A sanding head's dust is drawn off through a hose. This piece joins the hose to the head's hood.

- Hood: flat 2 mm sheet of 5052 aluminium with a 41.2 mm round hole. Air leaves square to the sheet.
- Hose: flexible cuff for a 45 mm connection, pushed on from outside. It needs at least 30 mm to sit on and must not creep off as the head is pushed and pulled.
- The joint to the hood must be airtight and permanent, and must leave no ledge inside where dust gathers.
- Load: the hose's own weight and drag.
- Surroundings: abrasive dust, outdoors.
- Needed: 30 a year.

The hood is weldable aluminium and the joint is permanent, so the stub is 6061-T6, turned from tube and welded on.

A 41 mm spigot, 2 mm long, drops into the 41.2 mm hole. It centres the stub for welding and ends flush with the sheet's inner face, so no ledge is left. Above it the body steps out to 43 mm. That 1 mm shoulder sits on the sheet and sets the stub square. The outside edge of the spigot's inner end is sharp, only deburred: a 0.5 mm chamfer there would widen the 0.1 mm gap in the hole to 0.6 mm at the sheet's inner face, a groove where dust gathers.

The stub stands 40 mm out. Its last 8 mm are a 45 mm bead that fills the cuff; the 32 mm behind it are 2 mm smaller, so the cuff slides on easily and a hose clip can close behind the bead. The outer rim has a 0.5 mm chamfer to start the cuff.

The bore is a straight 38 mm. That leaves 1.5 mm of wall at the spigot and 2.5 mm along the body, ample for a hose's drag.

The part in FreeCAD (millimetres):

```python
"""Dust stub. The suction hose goes on here. The hood's outer face is z = 0, and the stub stands out toward +z."""

import FreeCAD as App
import Part
from FreeCAD import Vector

HOOD_T = 2
PORT_BORE = 38
PORT_SPIGOT = 41
PORT_D = 43
PORT_BEAD = 45
PORT_L = 40
BEAD_L = 8
EDGE = 0.5

# The spigot's inner end stays sharp outside, so that no groove for dust is left in the hood's hole
outline = [
    (PORT_SPIGOT / 2, -HOOD_T),
    (PORT_SPIGOT / 2, 0),
    (PORT_D / 2, 0),
    (PORT_D / 2, PORT_L - BEAD_L),
    (PORT_BEAD / 2, PORT_L - BEAD_L),
    (PORT_BEAD / 2, PORT_L - EDGE),
    (PORT_BEAD / 2 - EDGE, PORT_L),
    (PORT_BORE / 2 + EDGE, PORT_L),
    (PORT_BORE / 2, PORT_L - EDGE),
    (PORT_BORE / 2, -HOOD_T + EDGE),
    (PORT_BORE / 2 + EDGE, -HOOD_T),
]
points = [Vector(r, 0, z) for r, z in outline]
section = Part.Face(Part.makePolygon(points + points[:1]))
stub = section.revolve(Vector(0, 0, 0), Vector(0, 0, 1), 360)

result = stub
Part.show(result)
```
